Task: the shaft that joins a robot's drive wheel to its last gear, one million a year.

Measure along the axis in mm from the outboard face of the outboard bearing; outboard is plus.
- Two 685 ball bearings (5 × 11 × 5) lie from −5 to 0 and from −12.4 to −7.4.
- A PA6 gear with a hub 10.6 across sits from 0.7 to 9.3; the gearbox lid is at 9.7.
- The plastic wheel hub sits from −21.2 to −12.4 and touches the inboard bearing's inner ring, which is 6.9 across.

Gear and hub must not slip on the shaft at 0.8 N m. The middle of the tyre, 68 across, is at −12.2; it may carry the loaded robot's whole 27.5 N, and half as much sideways. The bearings go on from the wheel's end. Floors may be damp.

A stepped pin like this is headed from steel wire in a few quick blows and wastes hardly any metal, which suits a million a year. Zinc plating keeps off rust.

The bearing seat is 5 across and 12.4 long, ground after heading because a 685 needs a true fit. Outboard of it is a head 6 across. Its 0.5 shoulder stops the outboard bearing by its inner ring, and its 8.9 length carries the gear. At the wheel's end the pin drops to 4.6, so both bearings pass over it without scraping.

Both ends are knurled to grip the plastic. At 0.8 N m the thin end passes 0.8 / 0.0023 = 350 N round its surface. Over some 7 of length that is about 3.5 MPa of shear in the hub.

Upright load bends the axle with 27.5 × 2.3 = 63 N mm, sideways load with 13.7 × 34 = 466 N mm. Together that is at most 55 MPa.

CAD program (FreeCAD, mm):

```python
"""Axle. Knurled at both ends, for the hub and the gear; the knurls are not drawn.
z = 0 is the wheel hub's inboard face, at -21.2 in the brief's measure; +z is outboard."""

import FreeCAD as App
import Part
from FreeCAD import Vector

CASE_DEPTH = 9.7
TYRE_X = 100
ARM_X = 121.2
BEARING, BEARING_Z = (5, 11, 5), (-5, -12.4)  # two 685s, kept apart by a shoulder in their housing
AXLE_TIP, AXLE_HEAD = 4.6, 6


def turned(profile):
    """A profile of (radius, z), turned about z."""
    points = [Vector(r, 0, z) for r, z in profile]
    face = Part.Face(Part.makePolygon(points + points[:1]))
    return face.revolve(Vector(0, 0, 0), Vector(0, 0, 1), 360)


AXLE_STEPS = [0.8] + [ARM_X - TYRE_X + z for z in (BEARING_Z[1], 0, CASE_DEPTH - 0.8)]

start, seat, shoulder, end = AXLE_STEPS
axle = turned([(0, start), (AXLE_TIP / 2 - 0.3, start), (AXLE_TIP / 2, start + 0.3), (AXLE_TIP / 2, seat - 0.6), (BEARING[0] / 2, seat), (BEARING[0] / 2, shoulder),
               (AXLE_HEAD / 2, shoulder), (AXLE_HEAD / 2, end - 0.3), (AXLE_HEAD / 2 - 0.3, end), (0, end)])

result = axle
Part.show(result)
```
